Two sockets of a robot arm face each other on one line, their floors 283 mm apart, and this link joins them and carries a 4 mm cable bundle that must be tied at both ends. The elbow's socket is 105 mm across and 14 mm deep in a 113 mm collar, with sixteen countersunk M3 holes 8 mm from its floor and a 3.1 mm dowel hole at 49.7 mm radius; the wrist's is 68 mm across and 12 mm deep in a 74 mm collar, with twelve for M2.5 at 7.5 mm and a dowel hole at 31.2 mm, on the same side. Each dowel hole lies midway between two screw holes. Rubber bands 7.5 and 6.5 mm wide start 4 mm from the floors and should meet a shoulder as wide as the housings behind them, 120 and 80 mm across. Bending reaches 217 N m at the elbow; 400 a year.

The ends differ widely in size, so a plain tube would need two welded-on flanges. One sand casting in A356 does it in a single piece, flaring from a 76 mm tube to 120 mm at the elbow and 80 mm at the wrist.

With a 4 mm wall the tube has a section modulus of 15.5 cm³, and 217 N m gives 14 MPa. That is low, and the stiffness is welcome.

Both ends are turned to spigots 0.04 mm smaller than their sockets. Their walls are about 7 mm thick, to hold the radial threads. The sockets' collars reach past the line where the bands end, so a groove in each shoulder, 3 mm deep at the elbow and 2 mm at the wrist, makes room for them. Each end face holds a pressed 3 mm dowel, and a 3 mm hole in each spigot takes a push-in mount for the cable tie.

The part in FreeCAD (millimetres):

```python
"""Forearm. z runs toward the elbow, whose socket's floor lies at z = 82; the wrist's lies at z = -201. The dowels are on the +x side."""

from math import sin, tan

import FreeCAD as App
import Part
from FreeCAD import Vector

FOREARM = 392
FOREARM_TUBE_R = 38
TUBE_WALL = 4
SEAM_PLAY = 0.02
SLIDE_RING = 0.5
PIN = 3
PIN_LENGTH = 8
PIN_GRIP = 0.02
TIE_PEG = 3


class Large:
    """Base, shoulder and elbow joint. z runs along the motor toward the output, x along the branch."""
    r, front, side, band = 60, 70, 70, 7.5
    collar_r, collar_length, socket_r = 56.5, 10, 52.5
    screw, seam_screws = 3, 16
    flange_top = 82


class Small:
    """The three wrist joints, laid out like the large one."""
    r, front, side, band = 40, 57, 47, 6.5
    collar_r, collar_length, socket_r = 37, 8, 34
    screw, seam_screws = 2.5, 12
    flange_top = 68


for size in (Large, Small):
    size.band_back = size.front + SLIDE_RING
    size.next_face = size.band_back + size.band
    size.offset = size.next_face + size.side
    size.seam_z = (size.front + size.next_face) / 2
    size.collar_end = size.next_face - size.collar_length
    size.lip_r, size.lip_floor = size.collar_r + 0.5, size.collar_end - 0.5
    size.spigot_r = size.socket_r - SEAM_PLAY
    size.pin_r, size.link_bore_r = size.socket_r - 2.8, size.socket_r - 7


def path(corners):
    """Corners (x, z), (x, z, chamfer) or (x, z, -radius) as the points of each corner: one, two for a chamfer, three for an arc."""
    points = []
    for k, (x, z, *edge) in enumerate(corners):
        corner = Vector(x, 0, z)
        if not edge:
            points.append([corner])
            continue
        before, after = corners[k - 1], corners[(k + 1) % len(corners)]
        back = (Vector(before[0], 0, before[1]) - corner).normalize()
        on = (Vector(after[0], 0, after[1]) - corner).normalize()
        if edge[0] > 0:
            points.append([corner + back * edge[0], corner + on * edge[0]])
        else:
            radius, half = -edge[0], back.getAngle(on) / 2
            run = radius / tan(half)
            middle = corner + (back + on).normalize() * (radius / sin(half) - radius)
            points.append([corner + back * run, middle, corner + on * run])
    return points


def sketch(corners):
    points = path(corners)
    edges = []
    for here, following in zip(points, points[1:] + points[:1]):
        if len(here) == 3:
            edges.append(Part.Arc(*here).toShape())
        elif len(here) == 2:
            edges.append(Part.LineSegment(*here).toShape())
        edges.append(Part.LineSegment(here[-1], following[0]).toShape())
    return Part.Face(Part.Wire(edges))


def turned(outside, inside):
    return sketch(outside + inside[::-1]).revolve(Vector(0, 0, 0), Vector(0, 0, 1), 360)


def spaced(count):
    return [(k + 0.5) * 360 / count for k in range(count)]


def radial_hole(s, angle, d, depth):
    """A hole through the spigot's wall, from its outside toward the axis."""
    hole = Part.makeCylinder(d / 2, depth, Vector(s.socket_r - depth, 0, s.seam_z), Vector(1, 0, 0))
    return hole.rotated(Vector(0, 0, 0), Vector(0, 0, 1), angle)


def pin_hole(s):
    """The dowel in a spigot's end face, which clocks the seam before the screws go in."""
    depth = PIN_LENGTH / 2
    return Part.makeCylinder((PIN - PIN_GRIP) / 2, depth, Vector(s.pin_r, 0, s.flange_top - depth))


def tube_end(s, r):
    """Outside and inside of a link tube's flared end, from the tube toward the spigot."""
    root = s.band_back - 8 - 0.75 * (Large.r - r)
    flare = [(r, root, -20), (s.r, s.band_back - 8, -6)] if s is Large else [(r, s.band_back - 40), (s.r, s.band_back - 6)]
    lip = [(s.r, s.band_back), (s.lip_r, s.band_back), (s.lip_r, s.lip_floor), (s.spigot_r, s.lip_floor)]
    return (flare + lip + [(s.spigot_r, s.flange_top, 0.5)],
            [(r - TUBE_WALL, root + 2, -8), (s.link_bore_r, s.band_back - 12, -6), (s.link_bore_r, s.flange_top)])


def far_end(length, s):
    """A link tube lies in the frame of its large end; this is the frame of its other end."""
    return App.Placement(Vector(0, 0, Large.offset + s.offset - length), App.Rotation(Vector(1, 0, 0), 180))


def tube_profile(length, r, s):
    z = far_end(length, s).Base.z
    return [[(p[0], z - p[1], *p[2:]) for p in far[::-1]] + near for far, near in zip(tube_end(s, r), tube_end(Large, r))]


length = FOREARM
r = FOREARM_TUBE_R
far = Small

tube = turned(*tube_profile(length, r, far))

holes = []
for s, place in ((Large, App.Placement()), (far, far_end(length, far))):
    end_holes = [radial_hole(s, angle, s.screw, 9) for angle in spaced(s.seam_screws)]
    end_holes.append(radial_hole(s, 180, TIE_PEG, 9))
    end_holes.append(pin_hole(s))
    holes += [hole.transformed(place.toMatrix()) for hole in end_holes]

result = tube.cut(holes)
Part.show(result)
```
